- Anchors a small slot sensor anywhere along a groove in an aluminium wall. Three to a slide, 1,500 a year.
- Groove, measured inward from the wall's face: mouth 3.4 mm wide and 1.5 mm deep, then 8 mm wide down to 5 mm. All its corners are rounded 0.4 mm. It is open at one end during assembly.
- Sensor: two M3 × 8 screws, 19 mm apart on the groove's centreline. The parts they clamp outside the wall are 3.5 mm thick.
- The fitter holds one key and has no way to reach into the groove.
- Load: a 3 g sensor and a tug of about 20 N on its lead.
- Dry indoor air.

The nut must not turn while the screws are tightened, and it must slide when they are loose. A strip 7.5 mm wide in the 8 mm groove does both. The groove's rounded corners leave 1.5 mm of flat lip at each side of the mouth, from 2.1 to 3.6 mm off the centreline. As drawn, the nut's square edges reach 3.75 mm, so they stand on the rounding and hold the nut 0.03 mm off the flat. Its four long edges must be broken 0.4 mm: that clears the rounding even with the nut against one side of the groove, and a centred nut then bears on 1.25 mm of lip at each side.

One strip carries both threads at 19 mm, so the sensor can't twist and the fitter handles one piece. At 28 mm long it leaves 4.5 mm beyond each hole centre.

The thickness is 3 mm in a space 3.5 mm deep. An M3 × 8 passes 3.5 mm of clamped parts and the 1.5 mm lip, and ends flush with the back of the nut. That gives six turns of thread, ample for 20 N in steel. DC01 is cut by laser, drilled and tapped in a jig, and zinc plated.

The model, in OpenSCAD:

```openscad
// Slot nut. z = 0 is the face that bears on the lips, 1.5 mm in from the wall's face; Z points into the groove.

$fn = 96;
eps = 0.01;

SENSOR_PITCH = 19;
STRIP_R = 1;
SLOT_NUT = [28, 7.5, 3];
SENSOR_SCREW = 3;  // M3, through

function row(count, pitch, middle = 0) =
    [for (i = [0 : count - 1]) middle + (i - (count - 1) / 2) * pitch];

module rounded_rectangle(length, width, r) {
    offset(r = r)
        square([length - 2 * r, width - 2 * r], center = true);
}

module disc(diameter, low, high) {
    translate([0, 0, low])
        cylinder(d = diameter, h = high - low);
}

difference() {
    linear_extrude(height = SLOT_NUT[2])
        rounded_rectangle(SLOT_NUT[0], SLOT_NUT[1], STRIP_R);

    // sensor screws
    for (x = row(2, SENSOR_PITCH))
        translate([x, 0, 0])
            disc(SENSOR_SCREW, -eps, SLOT_NUT[2] + eps);
}
```
